Two of these gears turn the drive of a small floor toy through a right angle, from an upright shaft to a level wheel axle at the same speed. One design should serve both places: 400,000 pieces a year.

All distances are from the point where the two axes cross. Both shafts are 2 mm steel, knurled to 2.12 mm over the crests where a gear sits. The upright shaft ends 2.7 mm above the crossing. The axle has a 3.4 mm collar whose far face is 2.7 mm from the crossing, and its gear is pushed against that face. Along each shaft the housing begins at 8.5 mm. Round the axle it leaves a radius of 4.7 mm. The gear on the upright shaft also keeps the housing from dropping off when the toy is lifted.

The shaft gives 11 mN m in use and 37 mN m when the motor stalls. The gears are greased once, for life.

Equal speeds at a right angle need two equal gears with 45 degree cones, so one acetal moulding does both jobs. Acetal runs on itself with a little grease.

Sixteen teeth of module 0.5 give a pitch radius of 4 mm. The tips are trimmed to 8.7 mm across, which leaves 0.35 mm to the housing. The teeth mesh from a pitch radius of 2.7 mm at the front face to 4.35 mm at the trimmed rim, 3.53 mm at the middle, so at a stall they carry 37 / 3.53 = 10.5 N.

The front face lies 2.7 mm from the crossing. On the axle it meets the collar there, and on the upright shaft it is flush with the end, so both gears find their depth without a shim.

Behind the teeth a 4.8 mm hub runs back to 8.25 mm. This makes the bore 5.55 mm long; less a lead-in of 0.2 mm at each end, 5.15 mm of it is 1.98 mm across and grips the knurl. It also leaves 0.25 mm to the housing, enough to turn freely and little enough to hold the housing up. The bore has a lead-in at both ends, since the two gears are pressed on from opposite faces.

CAD program (build123d, mm):

```python
"""Mitre gear. Its cone's apex is the origin, and it lies under it."""

from math import acos, atan, cos, pi, radians, sqrt, tan
from build123d import *

DRAFT = 0.75
SLOPE = tan(radians(DRAFT))
BORE_KNURL = 1.98
MODULE = 0.5
PRESSURE = radians(20)
BACKLASH = 0.1
MITRE_TEETH = 16
MITRE_DEPTH = (2.7, 6.2, 8.25)  # from the apex to a mitre gear's front, shoulder and back
ON_END = (Align.CENTER, Align.CENTER, Align.MIN)


def post(at, d, root, tip, mode=Mode.ADD, plane=Plane.XY, draft=True):
    """A boss or hole square to the plane, d across at its tip."""
    with Locations(Plane(plane.from_local_coords((*at, root)), plane.x_dir, plane.z_dir * (1 if tip > root else -1))):
        if draft:
            Cone(d / 2 + abs(tip - root) * SLOPE, d / 2, abs(tip - root), align=ON_END, mode=mode)
        else:
            Cylinder(d / 2, abs(tip - root), align=ON_END, mode=mode)


def polygon(points, plane=Plane.XY):
    with BuildSketch(plane) as outline:
        with BuildLine():
            Polyline(*points, close=True)
        make_face()
    return outline.sketch


def turned(points, mode=Mode.ADD):
    """Revolves a section of (radius, z) points about Z."""
    revolve(polygon(points, Plane.XZ), Axis.Z, mode=mode)


def involute(angle):
    return tan(angle) - angle


def tooth_angle(teeth, shift, radius):
    """Half the angle that a tooth spans at that radius."""
    base = MODULE * teeth / 2 * cos(PRESSURE)
    return (pi / 2 + 2 * shift * tan(PRESSURE) - BACKLASH / MODULE / 2) / teeth + involute(PRESSURE) - involute(acos(min(base / radius, 1)))


def bore(d, low, high):
    """A hole on z with a lead-in at each end."""
    turned([(0, low), (d / 2 + 0.2, low), (d / 2, low + 0.2), (d / 2, high - 0.2), (d / 2 + 0.2, high), (0, high)], Mode.SUBTRACT)


front, shoulder, back = MITRE_DEPTH
cone = MODULE * MITRE_TEETH / sqrt(2)
rim = MODULE * (MITRE_TEETH / 2 + 0.7)
root = tan(pi / 4 - atan(1.25 * MODULE / cone))
virtual = MITRE_TEETH * sqrt(2)
heights = (-1.6 * MODULE, 0, 0.9 * MODULE)
halves = [tooth_angle(virtual, 0, cone + h) * (cone + h) - 0.02 for h in heights]
profile = [(-w, h) for w, h in zip(halves, heights)] + [(w, h) for w, h in zip(halves, heights)][::-1]
sections = [Wire.make_polygon([Vector((cone + h) / sqrt(2), w, (h - cone) / sqrt(2)) * size for w, h in profile]) for size in (0.5, 1.3)]
with BuildPart() as gear:
    with PolarLocations(0, MITRE_TEETH):
        add(Solid.make_loft(sections, ruled=True))
    turned([(0, -front + 1), ((front - 1) * root, -front + 1), ((shoulder + 1) * root, -shoulder - 1), (0, -shoulder - 1)])
    post((0, 0), 2 * rim, -shoulder, -front, Mode.INTERSECT, draft=False)
    post((0, 0), 4.8, -shoulder, -back)
    bore(BORE_KNURL, -back, -front)

result = gear.part
```
